- Presses a disc thermal cut-out against a fin pack for life, so that it feels an overheating core.
- Datum: the cut-out's axis, heights from the fins' face (mm).
- Cut-out: cap 16 across and 4 high. On it stands a body 14.5 wide and 12 high (along the clip's length), with corners of radius 5. Its weld tabs stay inside that outline.
- Anchors: two plates facing each other 76 apart, each 2 thick. Each has a slot 7.4 × 1.2, centred 5.9 above the fins. The second plate is put on after the clip, over its tip.
- The cut-out opens at 145 °C; air flows past only while the heater is on.
- Fitted by hand, without screws.
- 20,000 a year.

Steady pressure at 145 °C, with no screws, calls for a leaf spring. Hard 301 stainless strip keeps its spring there and does not rust in damp cabinet air. It is blanked and bent in a progressive die.

The strip is 0.8 mm thick and 11 mm wide. Round the cut-out it widens to 21 mm, leaving 3.1 mm on each side of a 12.2 × 14.7 mm window. The body passes through the window, and the clip bears on the cap's rim.

From 16 mm out, the free arms rise at 7°. A rise of 4° would just meet the slots, and the clip would not press on the cap at all. From 7°, fitting lowers each tip by 23 × (tan 7° − tan 4°) = 1.2 mm and loads the cap.

The clip bears on the cap's rim, 8 mm out, so each arm bends over 31 mm, and the strips beside the window bend with it. One newton moves a tip by 31³ / (3 × 193,000 × 0.47) + 31² × 6.1 / (193,000 × 0.27) = 0.22 mm, so each arm gives about 4.5 N/mm. At 1.2 mm that is 5.4 N an arm and 11 N on the cap. It stresses the strips to about 250 MPa, roughly a quarter of hard 301's yield strength.

The ends step down to 7 mm tips that enter the slots. The shoulders, 75.6 mm apart and 75.8 mm once the arms are pressed down, centre the clip between the plates.

The model, in FreeCAD:

```python
"""Cut-out clip, drawn free; fitting lowers its arms from 7 to 4 degrees.

x runs along the clip from the cut-out's axis; z = 0 is the underside on the cap, 4 above the fins.
"""

import FreeCAD as App
import Part
from FreeCAD import Vector
import math

PLAY = 0.2
BRACKET_Z = 38
CAP_H = 4
CASE = (14.5, 12)
CASE_R = 5
CLIP_T, CLIP_W, CLIP_EYE_W, CLIP_TIP_W, CLIP_KNEE, CLIP_BEND, CLIP_R = 0.8, 11, 21, 7, 16, 7, 4
CORNER_R = 0.5


def run(height, angle):
    return height * math.tan(math.radians(angle))


def grown(size, by):
    return size[0] + 2 * by, size[1] + 2 * by


def mirrored(half):
    return half + [(x, -y) for x, y in reversed(half)]


def blank(outline, thickness, r=CORNER_R):
    points = [Vector(x, y, 0) for x, y in outline]
    solid = Part.Face(Part.makePolygon(points + points[:1])).extrude(Vector(0, 0, thickness))
    corners = [e for e in solid.Edges if abs(e.CenterOfMass.z - thickness / 2) < 1e-6]
    return solid.makeFillet(r, corners)


def clip_outline():
    shoulder = BRACKET_Z - PLAY
    quarter = [(6, CLIP_EYE_W / 2), (14, CLIP_W / 2), (shoulder, CLIP_W / 2), (shoulder, CLIP_TIP_W / 2), (shoulder + 3, CLIP_TIP_W / 2)]
    return mirrored(quarter[::-1] + [(-x, y) for x, y in quarter])


def bend(before, corner, after, r):
    """Start, middle and end of the arc that rounds a corner."""
    u = (before - corner).normalize()
    v = (after - corner).normalize()
    angle = u.getAngle(v) / 2
    reach = r / math.tan(angle)
    middle = corner + (u + v).normalize() * (r / math.sin(angle) - r)
    return corner + u * reach, middle, corner + v * reach


half = [(CLIP_KNEE, 0), (CLIP_KNEE + BRACKET_Z, run(BRACKET_Z, CLIP_BEND))]
under = [(-x, z) for x, z in reversed(half)] + half
clip = blank(clip_outline(), CAP_H)

# bent strip, seen from the side
profile = under + [(x, z + CLIP_T) for x, z in reversed(under)]
points = [Vector(x, CLIP_EYE_W, z) for x, z in profile]
edges = []
last = points[-1]
for i, point in enumerate(points):
    if abs(point.x) == CLIP_KNEE:
        start, middle, end = bend(points[i - 1], point, points[i + 1], CLIP_R)
        edges.append(Part.LineSegment(last, start).toShape())
        edges.append(Part.Arc(start, middle, end).toShape())
        last = end
    else:
        edges.append(Part.LineSegment(last, point).toShape())
        last = point
side = Part.Face(Part.Wire(edges)).extrude(Vector(0, -2 * CLIP_EYE_W, 0))
clip = clip.common(side)

# eye for the case
eye_x, eye_y = grown(CASE[::-1], 0.1)
eye = blank(mirrored([(eye_x / 2, eye_y / 2), (-eye_x / 2, eye_y / 2)]), CAP_H, CASE_R)
clip = clip.cut(eye)

result = clip
Part.show(result)
```
